- Backs an access opening in the 5 mm aluminium wall of a welded telescope arm, and gives its removable panel something to seat on and screw to.
- Opening: 221 x 115 mm with 14.5 mm corners. The panel is 5 mm thick and must finish flush outside.
- From the opening's centre, the panel has four M3 holes at 138 x 100 mm and two M6 holes 102 mm either side, for hand screws that reach 7 mm past it.
- An M4 earth screw needs a threaded place that is reached from inside.
- Inside, the floor lies 69 mm below the opening's centre and the ceiling 79 mm above.
- A hand with a tool must still get through.
- 120 needed each year.

A 5 mm wall can't both end at the opening and hold a flush panel, so a frame goes behind it. I cut it from 8 mm 5052, which welds to the wall and gives the 7 mm of hand screw a full thread.

Outside it is 236 x 130 mm. That laps the wall by 7.5 mm all round for the weld, and clears the floor by 4 mm. The window is 184 x 86 mm, enough for a hand. It leaves a seat 18.5 mm wide at the ends and 14.5 mm along the sides, where the panel's threads fall.

The M4 earth thread sits in the middle of one long bar, 54 mm from centre, and its spot is masked from the paint. All threads are tapped after welding, so heat and spatter can't spoil them.

The part in FreeCAD (millimetres):

```python
"""Panel frame."""

import FreeCAD as App
import Part
from FreeCAD import Vector

PANEL = (220, 114)
PANEL_SCREWS = (138, 100)
PANEL_KNOBS = 204
PANEL_FRAME_T = 8
ARM_EARTH_AT = (0, 54)


def grid(length, width, at=(0, 0)):
    return [(at[0] + i * length / 2, at[1] + j * width / 2) for i in (-1, 1) for j in (-1, 1)]


def rounded_plate(length, width, radius, thickness):
    box = Part.makeBox(length, width, thickness, Vector(-length / 2, -width / 2, -thickness))
    corners = [e for e in box.Edges if e.BoundBox.ZLength > thickness / 2]
    return box.makeFillet(radius, corners)


def holes(points, d, depth, clear=0.5):
    return [Part.makeCylinder(d / 2, depth + 2 * clear, Vector(x, y, -depth - clear)) for x, y in points]


def panel_knobs():
    return [(side * PANEL_KNOBS / 2, 0) for side in (-1, 1)]


outer = rounded_plate(PANEL[0] + 16, PANEL[1] + 16, 14, PANEL_FRAME_T)
inner = rounded_plate(PANEL[0] - 36, PANEL[1] - 28, 8, PANEL_FRAME_T)
part = outer.cut(inner)
part = part.cut(
    holes(grid(*PANEL_SCREWS), 3, PANEL_FRAME_T)
    + holes(panel_knobs(), 6, PANEL_FRAME_T)
    + holes([ARM_EARTH_AT], 4, PANEL_FRAME_T)
)

result = part.removeSplitter()
Part.show(result)
```
